A drone of 38 kg stands on two legs. Each hangs from two side plates that must be tied to the hub. x runs outward from the hub's centre, y across, and z up from the lower hub plate's top.

- Hub plates at z = 0 and 38, ending at x = 134. M4 screws in both, at x = 108 and 126, y = ±10.
- The side plates' inner faces are 30 mm apart. M5 bolts run across at (x 138, z 21) and (x 170, z 8).
- Standing load 186 N upward at x = 349; a hard landing doubles it. The joint must not shift.
- A hub post reaches x = 83; the leg's socket begins at x = 180.
- Weight matters.
- 100 a year.

The leg's 186 N acts 195 mm outside the middle of the two M5 bolts. That is 36 N m over 34.5 mm, or 1,050 N a bolt before its share of the weight itself, and twice as much in a hard landing. Friction alone may not hold that, so the cross holes are finished to 5.05 mm and the bolts have next to no play.

I mill the block from 6061-T6, 30 mm wide to fill the space between the side plates and 38 mm high to fill the hub. It runs from x = 103 to 176. Beyond the hub's rim only the M5 bolts need metal, so the top slopes down to 18 mm.

Weight comes out where no screw passes: two windows through the sides, and an 11 mm slot from the inner end between the two rows of M4 screws. Those holes go right through and are threaded 11 mm deep from each end.

CAD program (CadQuery, mm):

```python
"""Leg block. It fills the gap between the centre plates and carries the two cheeks. Drawn where the one at +x stands, with z from the ground: the lower plate's top, the brief's z = 0, is at 547 here."""

import cadquery as cq

M5_FITTED = 5.05
M4_CORE = 3.3
CORNER_R = 4  # routed corners
PLATE, GAP = 4, 38  # the centre plates, and the room between them
LOWER_Z = 543
FLOOR_Z = LOWER_Z + PLATE
UPPER_Z = FLOOR_Z + GAP
HUB_R = 134
RING_W = 16
RING_MID = HUB_R - RING_W / 2
BLOCK_W, BLOCK_X, BLOCK_NOSE_Z, BLOCK_SLOPE = 30, (103, 176), 565, 22
BLOCK_BOLTS = [(x, y) for x in (108, RING_MID) for y in (-10, 10)]
BLOCK_THREAD = 11  # M4 from above and below
BLOCK_WINDOWS = [(117, 566, 10, 30), (153, 556.5, 18, 11)]  # x, z, length, height
BLOCK_SLOT = (28, 11)  # lightens it between the screws
CHEEK_BOLTS = [(138, 568), (170, 555)]

outline = [
    (BLOCK_X[0], FLOOR_Z),
    (BLOCK_X[1], FLOOR_Z),
    (BLOCK_X[1], BLOCK_NOSE_Z),
    (HUB_R + BLOCK_SLOPE, BLOCK_NOSE_Z),
    (HUB_R, UPPER_Z),
    (BLOCK_X[0], UPPER_Z),
]
block = (
    cq.Workplane("XZ")
    .polyline(outline)
    .close()
    .extrude(BLOCK_W / 2, both=True)
    .edges(cq.selectors.NearestToPointSelector((HUB_R + BLOCK_SLOPE, 0, BLOCK_NOSE_Z)))
    .fillet(8)
)

for x, z, length, height in BLOCK_WINDOWS:
    window = cq.Workplane("XY").box(length, BLOCK_W, height).edges("|Y").fillet(CORNER_R + 0.5)
    block = block.cut(window.translate((x, 0, z)))

block = block.cut(
    cq.Workplane("XZ").pushPoints(CHEEK_BOLTS).circle(M5_FITTED / 2).extrude(BLOCK_W / 2, both=True)
)

block = block.cut(
    cq.Workplane("XY", origin=(BLOCK_X[0], 0, FLOOR_Z))
    .slot2D(2 * BLOCK_SLOT[0], BLOCK_SLOT[1])
    .extrude(GAP)
)

block = block.cut(
    cq.Workplane("XY", origin=(0, 0, FLOOR_Z)).pushPoints(BLOCK_BOLTS).circle(M4_CORE / 2).extrude(GAP)
)
for z in (FLOOR_Z, UPPER_Z - BLOCK_THREAD):
    block = block.cut(
        cq.Workplane("XY", origin=(0, 0, z)).pushPoints(BLOCK_BOLTS).circle(4 / 2).extrude(BLOCK_THREAD)  # M4
    )

result = block
```
